Water jets must not get between an encoder's plastic cover and the aluminium bracket that it closes, and this seal fills the gap, which rigid stops hold at 1.2 mm. Both faces follow a 60 mm square with corner recesses of 4.5 mm radius round (24.75, 24.75) from the axis; the cover's face is only a rim 2 mm wide, with bosses of 4.2 mm radius round the stops and of 4.9 mm round the screw heads, where it is cut away to a radius of 3.25 mm and from there straight out to both sides; the stops are 5 mm across, at (-14.5, 25.25) and its quarter turns, 5.5 mm screw heads stand at (16.5, 26.2) and its quarter turns outside the sealed space, and the encoder inside has a radius of 24. The joint sees -20 C in storage and about 120 C in use, the cover can be opened for service, and the yearly number is 50,000.

A flat joint with fixed stops suits a flat seal, cut on a steel-rule die from silicone sheet, which stays elastic from -20 to 120 C.

The sheet is 1.5 mm thick. Closed to 1.2 mm it is squeezed by 0.3 / 1.5 = 20%, and the stops keep the screws from crushing it further. Their holes are 5.2 mm, so the rubber lies close round each stop without riding up on it.

The inner edge is a plain circle of 24.4 mm radius, just clear of the encoder. It leaves 2.1 mm of rubber inside each stop hole. At the screw heads the outline is cut away to the corner, and the seal passes inside them with 3.5 mm of width. The cover's bosses press only a part of these widths: 4.2 - 2.6 = 1.6 mm inside a stop hole and 4.9 - 3.25 = 1.65 mm inside a screw head. The narrowest place of the joint is beside each screw head, toward the corner recess: at the head at (16.5, 26.2) the cut's straight edge lies at y = 22.95 and the hollow of the cover reaches up to y = 21.51, so only 22.95 - 21.51 = 1.44 mm is pressed.

CAD program (CadQuery, mm):

```python
"""Cover gasket."""

import cadquery as cq

SQUARE = 60
RECESS_AT, RECESS_R, LOBE_R = 20.25, 4.5, 3  # corner recesses that clear the bolts
TIE_AT = (16.5, 26.2)  # bracket screws, in a pinwheel
GASKET_T = 1.5
GASKET_HOLE_R = 24.4
STOP_HOLE = 5.2
COVER_SCREW_AT = (-14.5, 25.25)
HEAD_RELIEF_R = 3.1


def pinwheel(x, y):
    """A point and its copies at each quarter turn."""
    return [(x, y), (-y, x), (-x, -y), (y, -x)]


def body():
    """The outline that bracket and cover share: a square with recessed corners."""
    inner = RECESS_AT + 0.1
    return (
        cq.Workplane("XY")
        .rect(SQUARE, 2 * RECESS_AT)
        .extrude(GASKET_T)
        .union(cq.Workplane("XY").rect(2 * RECESS_AT, SQUARE).extrude(GASKET_T))
        .edges("|Z")
        .edges(cq.selectors.BoxSelector((-inner, -inner, -1), (inner, inner, GASKET_T + 1)))
        .fillet(RECESS_R)
        .edges("|Z")
        .filter(lambda e: max(abs(e.Center().x), abs(e.Center().y)) > SQUARE / 2 - 0.01)
        .fillet(LOBE_R)
    )


def head_reliefs():
    """Room for the heads of the bracket screws, open at the lobe's two sides."""
    return (
        cq.Workplane("XY")
        .pushPoints(pinwheel(TIE_AT[0] - HEAD_RELIEF_R + 5, TIE_AT[1] - HEAD_RELIEF_R + 5))
        .rect(10, 10)
        .extrude(GASKET_T)
        .edges("|Z")
        .fillet(HEAD_RELIEF_R)
    )


opening = cq.Workplane("XY").circle(GASKET_HOLE_R).extrude(GASKET_T)
stop_holes = (
    cq.Workplane("XY")
    .pushPoints(pinwheel(*COVER_SCREW_AT))
    .circle(STOP_HOLE / 2)
    .extrude(GASKET_T)
)

result = body().cut(opening).cut(head_reliefs()).cut(stop_holes)
```
